Design the frame of a 665 g classroom robot; 20,000 are needed a year. From the middle of the wheel axle (x left, y rearward, z up, mm), it holds two gearmotors against inner faces at x = ±44, each by a 4 mm peg at y = 11, z = 0 and two M3 screws at y = 20.5, z = ±8.75; a 9 mm wheel boss turns about the axle and reaches in to x = ±45. The battery and controller stack stands at z = 22 on M4 screws at x = ±32, y = 8 and 104, a mast on M4 screws at x = -40, y = 48 and 64, and the nose parts hang from M4 screws at x = ±8, y = -8, which pass through the deck into a tapped bracket. A castor pushes up with 3.3 N at y = 104, against a seat at z = -10 with M4 screws at x = ±16. Side guards screw on at x = ±46, y = 56, z = 10 and -6. Pupils refit the M4 screws often, without nuts, and add parts on an 8 mm grid.

Everything bolts to one piece, so I fold it from one blank: a deck, two side flanges, and a tail whose foot turns forward under the deck to seat the castor. 5052-H32 folds well, and 2 mm gives an M4 thread 2 / 0.7 = 2.9 turns, so the M4 screws need no nuts. At this volume it is pierced and folded in a die.

The castor's 3.3 N acts about 7.5 mm from the tail, a moment of 25 N mm, which is about 1.2 MPa across a row of seven holes in the 60 mm wide tail. The flanges are 34 mm deep to take both motor screws. Ahead of y = 6 they are cut back to 13.5 mm, so the wheel's boss passes to the gearbox.

The outer grid rows lie at x = ±40 and the bends start at ±42. A 4.2 mm hole touches the bend there, so these rows are made after folding.

The part in FreeCAD (millimetres):

```python
"""Chassis, lying on its back: x runs rearward from the axle, y to the left, and z down from the top of the deck.
AXLE_Z, DECK and FLANGE_ROWS are heights above the floor, which is 35 mm under the axle."""

import math
import FreeCAD as App
import Part
from FreeCAD import Vector

GRID = 8
HOLE = 4.2  # passes an M4 screw
M4 = 4
CORNER = 2
THICK = 2
SIDES = (1, -1)  # left, right
TYRE_D = 70
AXLE_Z = TYRE_D / 2
MOTOR_BOLT_Y = 20.5
MOTOR_BOLT_PITCH = 17.5
MOTOR_PEG_Y = 11
DECK = AXLE_Z + 22  # top of the deck
DECK_HALF, DECK_FRONT, DECK_REAR = 46, -12, 108.5  # the tail is bent a thickness clear of the last row of holes
DECK_ROW_X = 5 * GRID
WINDOW_HALF, WINDOW_FRONT, WINDOW_REAR = 28, 12, 84
FLANGE_DEEP, CUTAWAY_DEEP, CUTAWAY_Y = 34, 13.5, 6
FLANGE_ROWS = [DECK - 12 - GRID * k for k in range(3)]
KEYHOLE_YS, KEYHOLE_D, KEYHOLE_SLOT = (48, 88), 11, 6.5
TAIL_HALF, TAIL_DEEP, TAIL_FOOT = 30, 32, 9.5  # rear flange and its foot
CASTOR_Y, CASTOR_EAR = 13 * GRID, 2 * GRID
WING_FOOT_Y = 8 * GRID
FOOT_Y = 7 * GRID
STACK_Y = 7 * GRID
STACK_SCREW_X = 4 * GRID
STACK_SCREW_Y = 6 * GRID
STACK_SCREWS = [(s * STACK_SCREW_X, t * STACK_SCREW_Y) for t in SIDES for s in SIDES]

BEND_IN, BEND_OUT = THICK, 2 * THICK  # radii of the bends
XZ = App.Rotation(Vector(1, 0, 0), 90)  # extrudes towards -y
YZ = App.Rotation(Vector(1, 1, 1), 120)  # extrudes towards +x


def rounded(corners):
    """A polygon through corners (x, y) or (x, y, radius)."""
    points = [Vector(c[0], c[1], 0) for c in corners]
    turns = []
    for k, (x, y, *radius) in enumerate(corners):
        corner = points[k]
        if not radius:
            turns.append((corner, None, corner))
            continue
        r = radius[0]
        back = (points[k - 1] - corner).normalize()
        ahead = (points[(k + 1) % len(points)] - corner).normalize()
        half = back.getAngle(ahead) / 2
        reach = r / math.tan(half)
        middle = corner + (back + ahead).normalize() * (r / math.sin(half) - r)
        turns.append((corner + back * reach, middle, corner + ahead * reach))
    edges = []
    for k, (first, middle, last) in enumerate(turns):
        edges.append(Part.LineSegment(turns[k - 1][2], first).toShape())
        if middle is not None:
            edges.append(Part.Arc(first, middle, last).toShape())
    return Part.Face(Part.Wire(edges))


def extruded(corners, length, base, rotation=App.Rotation()):
    solid = rounded(corners).extrude(Vector(0, 0, length))
    solid.Placement = App.Placement(base, rotation)
    return solid


def grid(xs, ys):
    return [(x, y) for x in xs for y in ys]


def steps(first, last):
    return [GRID * k for k in range(first, last + 1)]


def keyhole(y):
    """A slot from the flange's edge into a round head, as corners."""
    edge, centre, r, slot = FLANGE_DEEP, DECK - FLANGE_ROWS[1], KEYHOLE_D / 2, KEYHOLE_SLOT / 2
    return [(y + slot, edge, 1.5), (y + slot, centre + r - 0.5, 1), (y + r, centre + 1.5, 3), (y + r, centre - r, r - 0.3),
            (y - r, centre - r, r - 0.3), (y - r, centre + 1.5, 3), (y - slot, centre + r - 0.5, 1), (y - slot, edge, 1.5)]


# Deck and side flanges: the bent section, trimmed to the side view
CHASSIS_SECTION = [(-DECK_HALF, 0, BEND_OUT), (DECK_HALF, 0, BEND_OUT), (DECK_HALF, FLANGE_DEEP + 1), (DECK_HALF - THICK, FLANGE_DEEP + 1),
                   (DECK_HALF - THICK, THICK, BEND_IN), (THICK - DECK_HALF, THICK, BEND_IN), (THICK - DECK_HALF, FLANGE_DEEP + 1), (-DECK_HALF, FLANGE_DEEP + 1)]
CHASSIS_SIDE = [(DECK_FRONT, -1), (DECK_REAR, -1), (DECK_REAR, FLANGE_DEEP - 10, 6), (DECK_REAR - 7, FLANGE_DEEP, 3), *keyhole(KEYHOLE_YS[1]), *keyhole(KEYHOLE_YS[0]),
                (CUTAWAY_Y, FLANGE_DEEP, CORNER), (CUTAWAY_Y, CUTAWAY_DEEP, 3), (DECK_FRONT, CUTAWAY_DEEP, CORNER)]
CHASSIS_WINDOW = [(WINDOW_FRONT, -WINDOW_HALF, 1.5), (WINDOW_REAR, -WINDOW_HALF, 1.5), (WINDOW_REAR, WINDOW_HALF, 1.5), (WINDOW_FRONT, WINDOW_HALF, 1.5)]

chassis = extruded(CHASSIS_SECTION, DECK_REAR - DECK_FRONT + 2, Vector(DECK_FRONT - 1, 0, 0), YZ)
chassis = chassis.common(extruded(CHASSIS_SIDE, 2 * DECK_HALF + 2, Vector(0, DECK_HALF + 1, 0), XZ))

# Tail, overlapping the deck by 1 mm
TAIL_BACK, TAIL_TIP = DECK_REAR + BEND_OUT, DECK_REAR - TAIL_FOOT
TAIL_SECTION = [(DECK_REAR - 1, 0), (TAIL_BACK, 0, BEND_OUT), (TAIL_BACK, TAIL_DEEP, BEND_OUT), (TAIL_TIP, TAIL_DEEP),
                (TAIL_TIP, TAIL_DEEP - THICK), (TAIL_BACK - THICK, TAIL_DEEP - THICK, BEND_IN), (TAIL_BACK - THICK, THICK, BEND_IN), (DECK_REAR - 1, THICK)]
tail = extruded(TAIL_SECTION, 2 * TAIL_HALF, Vector(0, TAIL_HALF, 0), XZ)
foot_corners = [e for e in tail.Edges if abs(e.CenterOfMass.x - TAIL_TIP) < 0.01 and e.Length < THICK + 0.01]
tail = tail.makeFillet(CORNER, foot_corners)

chassis = chassis.fuse(tail).removeSplitter()

TOP_ROW, MIDDLE_ROW, LOW_ROW = FLANGE_ROWS
FLANGE_HOLES = [*grid((32, 40, 80), (TOP_ROW, LOW_ROW)), *grid((64,), FLANGE_ROWS), (72, MIDDLE_ROW), (96, TOP_ROW), (104, TOP_ROW), (104, MIDDLE_ROW),
                (MOTOR_PEG_Y, AXLE_Z, 4.4), *[(MOTOR_BOLT_Y, AXLE_Z + s * MOTOR_BOLT_PITCH / 2, 3.2) for s in SIDES]]
FLANGE_TAPS = grid((WING_FOOT_Y - GRID, WING_FOOT_Y + GRID), (TOP_ROW, LOW_ROW))
STACK_TAPS = [(STACK_Y + y, x) for x, y in STACK_SCREWS]
ROW_TAPS = grid((-GRID, GRID, FOOT_Y - GRID, FOOT_Y + GRID), (DECK_ROW_X, -DECK_ROW_X))
DECK_ROWS = [h for h in grid(steps(-1, 13), (DECK_ROW_X, -DECK_ROW_X)) if h not in ROW_TAPS]  # beside the bends
DECK_HOLES = grid((-GRID, 0, 96), steps(-4, 4)) + grid((88,), (32, -32)) + grid((CASTOR_Y,), steps(-3, 3))


def through_deck(places, d):
    return [Part.makeCylinder(d / 2, THICK + 2, Vector(x, y, -1)) for x, y in places]


def through_flanges(places):
    """Holes (x, height) or (x, height, d) through both side flanges."""
    return [Part.makeCylinder((d[0] if d else HOLE) / 2, 2 * DECK_HALF + 2, Vector(x, -DECK_HALF - 1, DECK - z), Vector(0, 1, 0))
            for x, z, *d in places]


holes = through_deck(DECK_HOLES + DECK_ROWS, HOLE) + through_deck(STACK_TAPS + ROW_TAPS, M4)
holes += through_flanges(FLANGE_HOLES + [(x, z, M4) for x, z in FLANGE_TAPS])
holes += [Part.makeCylinder(HOLE / 2, THICK + 2, Vector(TAIL_BACK - THICK - 1, y, DECK - z), Vector(1, 0, 0))
          for z, y in grid(FLANGE_ROWS[:2], steps(-3, 3))]
holes += [Part.makeCylinder((M4 if abs(y) == CASTOR_EAR else HOLE) / 2, THICK + 2, Vector(CASTOR_Y, y, TAIL_DEEP - THICK - 1))
          for y in steps(-3, 3)]

window = extruded(CHASSIS_WINDOW, THICK + 2, Vector(0, 0, -1))

result = chassis.cut([window] + holes)
Part.show(result)
```
